First gear after the motor in a small toy gearbox; 200,000 a year. It turns the drive through a right angle and steps it down 2.8:1.

Measure y along its own axis, with y 0 where the motor's axis crosses it.
- Motor pinion: 10 teeth, module 0.5, profile shift +0.3, occupying 6.4 to 11 mm from your axis.
- Next gear: 32 teeth, module 0.5, shift −0.3, parallel axis 10.5 mm away, from y 1.3 to −0.7. Your piece drives it 3.2:1.
- It spins on a fixed 2 mm steel pin between two 4 mm posts, whose faces are at y 4.52 and −5.3.

Speed is about 2,500 rpm, greased. If the motor stalls it gives 3 mN m. The gear must not tip under the one-sided tooth force.

Two sets of teeth on one piece call for moulding, and acetal runs well on a greased steel pin.

The ratio gives 28 face teeth on a 16 mm wheel. They are cut to suit the pinion at each radius, from 6.8 to 7.95 mm, where a 10-tooth pinion rolls properly. At stall the tooth force is 3/2.5 = 1.2 N. The teeth face the motor, so its push holds the wheel's back against the post at y 4.52, which serves as the thrust bearing.

The second set has 10 teeth with +0.3 shift, to match the next gear at 10.5 mm and make the small teeth thicker at their roots.

A hub runs on to y −5. The bore is 9.5 mm long with 0.1 mm of play, so the wheel can hardly tip. The hub is 3.8 mm across, less than the root of the small teeth, so it draws out through their cavity.

CAD program (build123d, mm):

```python
"""Crown gear. The tooth force holds its back on its post; the long hub keeps it from tipping."""

import math
from build123d import *

DRAFT = 0.6
PIN_D = 2
GEAR_RUN = 0.1
MODULE, BACKLASH, SHIFT = 0.5, 0.1, 0.3  # backlash comes off the teeth; with all play taken up, each mesh keeps a contact ratio over 1
PINION_TEETH = 10
CROWN_TEETH = 28
CROWN_SPAN = (4.5, -5)
THIRD_SPAN = (-1.5, -8.8)
GEAR_HUB_D = 3.8
DIRECTION = {"x": Vector(1, 0, 0), "y": Vector(0, 1, 0), "z": Vector(0, 0, 1)}


def sin(degrees):
    return math.sin(math.radians(degrees))


def cos(degrees):
    return math.cos(math.radians(degrees))


def tan(degrees):
    return math.tan(math.radians(degrees))


def polar(centre, radius, angle):
    return centre[0] + radius * cos(angle), centre[1] + radius * sin(angle)


def bearing(a, b):
    return math.degrees(math.atan2(b[1] - a[1], b[0] - a[0]))


def spot(axis, u, v, t):
    """u, v are (y, z) for axis x, (x, z) for y and (x, y) for z; t lies along the axis."""
    return Vector({"x": (t, u, v), "y": (u, t, v), "z": (u, v, t)}[axis])


def contour(axis, points, t, radius=0, inset=0):
    """A closed outline of lines and corner arcs; a point's third number is its own radius."""
    if sum(a[0] * b[1] - b[0] * a[1] for a, b in zip(points, [*points[1:], points[0]])) < 0:
        points = points[::-1]
    corners = []
    for a, p, b in zip([points[-1], *points], points, [*points[1:], points[0]]):
        way = bearing(a, p)
        turn = (bearing(p, b) - way + 180) % 360 - 180
        r, inward = p[2] if len(p) > 2 else radius, way + turn / 2 + 90
        r = r and max(r - math.copysign(1, turn) * inset, 0.15)
        tip, reach = polar(p, inset / cos(turn / 2), inward), r * abs(tan(turn / 2))
        arc = [polar(tip, -reach, way), polar(tip, math.copysign(r / cos(turn / 2) - r, turn), inward), polar(tip, reach, way + turn)]
        corners.append([spot(axis, *q, t) for q in (arc if r else [tip])])
    edges = []
    for here, there in zip(corners, [*corners[1:], corners[0]]):
        edges += [Edge.make_three_point_arc(*here)] if len(here) == 3 else []
        edges.append(Edge.make_line(here[-1], there[0]))
    return Wire(edges)


def post(axis, centre, d, start, end, draft=0):
    """A round boss or hole: d across at start, narrowing by the draft toward end."""
    plane, length = Plane(spot(axis, *centre, start), z_dir=DIRECTION[axis] * (end - start)), abs(end - start)
    solid = Solid.make_cone(d / 2, d / 2 - length * tan(draft), length, plane) if draft else Solid.make_cylinder(d / 2, length, plane)
    return solid.rotate(Axis(plane.origin, plane.z_dir), 17)  # its seam lies off the parting planes


def turned(axis, centre, profile, radius=0, seam=107):
    """A profile of (radius, place along the axis) revolved."""
    across, flip = {"x": ("z", True), "y": ("z", False), "z": ("y", False)}[axis]
    face = Face(contour(across, [(p[1], p[0], *p[2:]) if flip else p for p in profile], 0, radius))
    line = Axis((0, 0, 0), DIRECTION[axis])
    return Solid.revolve(face.rotate(line, seam), 360, line).translate(spot(axis, *centre, 0))


def pin_hole(axis, at, d, mouth, floor, drafted=0, lead=0.3):
    """A straight hole with a lead-in; a deep one is drafted over its first part."""
    way, r = math.copysign(1, floor - mouth), d / 2 + drafted * tan(DRAFT)
    taper = [(d / 2, mouth + way * (drafted + 0.3))] if drafted else []
    return turned(axis, at, [(0, mouth - way * 0.01), (r + lead + 0.01, mouth - way * 0.01), (r, mouth + way * lead), *taper, (d / 2, floor), (0, floor)])


def half_tooth(teeth, shift, radius):
    """Half the angle that an involute tooth of 20 degrees takes at that radius."""
    pitch = MODULE * teeth / 2
    pressure = math.acos(min(pitch * cos(20) / radius, 1))
    thick = MODULE * (math.pi / 2 + 2 * shift * tan(20)) - BACKLASH / 2
    return math.degrees(thick / (2 * pitch) + tan(20) - math.radians(20) - math.tan(pressure) + pressure)


def spur(axis, teeth, shift, start, end):
    """A spur gear with a tooth on +x."""
    pitch = MODULE * teeth / 2
    root, tip = pitch + MODULE * (shift - 1.25), pitch + MODULE * (shift + (0.9 if shift > 0 else 1))
    foot = max(root, pitch * cos(20))
    radii, edges = [foot, foot + (tip - foot) * 0.45, tip], []
    for k in range(teeth):
        def flank(side, tooth=k):
            points = [(r, 360 * tooth / teeth + side * half_tooth(teeth, shift, r)) for r in radii]
            return [spot(axis, *polar((0, 0), r, a), start) for r, a in [(root, points[0][1]), *points]]
        up, down, following = flank(-1), flank(1), flank(-1, k + 1)
        edges += [Edge.make_three_point_arc(*up[1:]), Edge.make_line(up[3], down[3]), Edge.make_three_point_arc(*down[:0:-1]), Edge.make_line(down[0], following[0])]
        edges += [Edge.make_line(*up[:2]), Edge.make_line(down[1], down[0])] if foot > root else []
    return Solid.extrude(Face(Wire(edges)), DIRECTION[axis] * (end - start))


CROWN_R, CROWN_TIP_Y, CROWN_ROOT_Y = 8, 2.2, 3.3


def crown_tooth():
    """On +x. At each radius it is the rack tooth that suits the pinion there."""
    wires = []
    for r in (6.8, CROWN_R - 0.05):
        rolling = r * PINION_TEETH / CROWN_TEETH
        pressure = math.degrees(math.acos(MODULE * PINION_TEETH / 2 * cos(20) / rolling))
        half = rolling * math.radians(180 / PINION_TEETH - half_tooth(PINION_TEETH, SHIFT, rolling)) - BACKLASH / 2
        rows = [(y, half + (y - rolling) * tan(pressure)) for y in (CROWN_TIP_Y, CROWN_ROOT_Y + 0.02)]
        wires.append(contour("x", [*rows, *((y, -w) for y, w in rows[::-1])], r))
    return Solid.make_loft(wires, ruled=True)


def gear_bore(span, d=PIN_D):
    return pin_hole("y", (0, 0), d + GEAR_RUN, span[0], span[1] - 1)


rear, front = CROWN_SPAN
with BuildPart() as gear:
    add(post("y", (0, 0), 2 * CROWN_R, CROWN_ROOT_Y, rear))
    add([crown_tooth().rotate(Axis.Y, 360 * k / CROWN_TEETH) for k in range(CROWN_TEETH)])
    add(spur("y", PINION_TEETH, SHIFT, CROWN_ROOT_Y, THIRD_SPAN[0]))
    add(post("y", (0, 0), GEAR_HUB_D, THIRD_SPAN[0], front, DRAFT))
    add(gear_bore(CROWN_SPAN), mode=Mode.SUBTRACT)

result = gear.part
```
